**Rear support for the breaker bay's live parts**

In a gas tank, a blade rotor, four insulating tie rods and an earthing contact are fixed to the front wall. Their rear ends need a support from the roof, which is 3 mm stainless 304. One per unit, 300 a year.

Positions are from the rotor's axis (right, up), seen from the front:

- Rotor: bush of Ø18 at 0, 0.
- Tie rods M12: 0, −70; 70, 151; 70, 411; −124, 411. Nuts clamp them, and the rods take the forces along their length.
- Earthing contact, M12: −139, −80.
- Roof: 516 up.
- All these parts bear against one plane, and their ends pass through it. Ribs of the rear wall start 8 mm behind it left of −156, just clear of the earthing bolt's nut, and 23 mm elsewhere.
- Live M6 screws on the blades end 33 mm in front of that plane. They swing at radius 50, from straight up to 210°. Live metal keeps 35 mm from earth.
- Blade friction of 32 N m, acting at radius 87, loads the bush with at most 370 N.

The blade screws decide the shape. They end only 33 mm in front of the plate, so no metal may lie behind their path. They swing on the left, so I put the spine on the right, from 62 to 125 mm, and reach the bearing by an arm from that side. The metal round the bearing stays 23 mm inside the screws' path, which makes √(33² + 23²) = 40 mm of clearance.

Other arms, 48 mm wide, lead to the fixings left of the spine. The two rods at 70 mm sit on its edge, in round pads.

It is laser-cut from 4 mm stainless 304, the roof's own steel, and welded to it by its upper edge. If the plate alone held the bush, 370 N at 516 mm would give 95 MPa across the 55 mm of straight edge there.

The bush's hole is reamed to Ø18. The M12 holes are Ø13, so that rods and contact can find their places before the nuts are tightened.

The model, in CadQuery:

```python
"""Tee bearer."""

import math
import cadquery as cq

RING_W = 375
AXIS_X = (222, RING_W + 222, 1024)  # middle of each drive
SOCKET_Z = (1414, 1414, 1081)
ROTOR_RISE = 28
ROOF_Z = 1625
CLOSED, THROW = 90, 60
EARTHED = CLOSED + 2 * THROW
COMB_BOLT_R = 160
HINGE_TIE = (0, -70)
BUS_TIE = (55, 85)
LOW_TIE = (0, -340)
BEARER_T = 4
BEARER_SPINE = ((25, 95), (62, 125))
BOTTLE_Z = 1231
POLE_TIES = [(70, 29), (70, 289)]
TERMINAL_X = 900
TERMINAL_TIE_Z = 1520


def polar(r, angle, about=(0, 0)):
    return about[0] + r * math.cos(math.radians(angle)), about[1] + r * math.sin(math.radians(angle))


def switch_ties(bay):
    """Tie rods of a bay, from its rotor's axis."""
    if bay < 2:
        return [HINGE_TIE, BUS_TIE, LOW_TIE]
    return [HINGE_TIE, *[(x, BOTTLE_Z + z - ROTOR_Z[2]) for x, z in POLE_TIES], (TERMINAL_X - AXIS_X[2], TERMINAL_TIE_Z - ROTOR_Z[2])]


ROTOR_Z = [z + ROTOR_RISE for z in SOCKET_Z]
COMB_BOLT = polar(COMB_BOLT_R, EARTHED)

bay = 2

holes, (x0, x1) = [*switch_ties(bay), COMB_BOLT], BEARER_SPINE[bay == 2]
z0, z1 = min(z for _, z in holes) - 35, ROOF_Z - ROTOR_Z[bay]

plate = (
    cq.Workplane("XY")
    .moveTo((x0 + x1) / 2, (z0 + z1) / 2)
    .rect(x1 - x0, z1 - z0)
    .extrude(BEARER_T)
    .edges("|Z")
    .fillet(4)
)
plate = plate.union(cq.Workplane("XY").pushPoints(holes).circle(32 / 2).extrude(BEARER_T))
for x, z in [(0, 0), *[at for at in holes if at[0] < x0]]:
    arm = cq.Workplane("XY").center((x + x0) / 2, z).slot2D(x0 - x + 48, 48).extrude(BEARER_T)
    plate = plate.union(arm)

result = (
    plate.faces(">Z")
    .workplane(origin=(0, 0, 0))
    .pushPoints(holes)
    .hole(13)
    .pushPoints([(0, 0)])
    .hole(18)
)
```
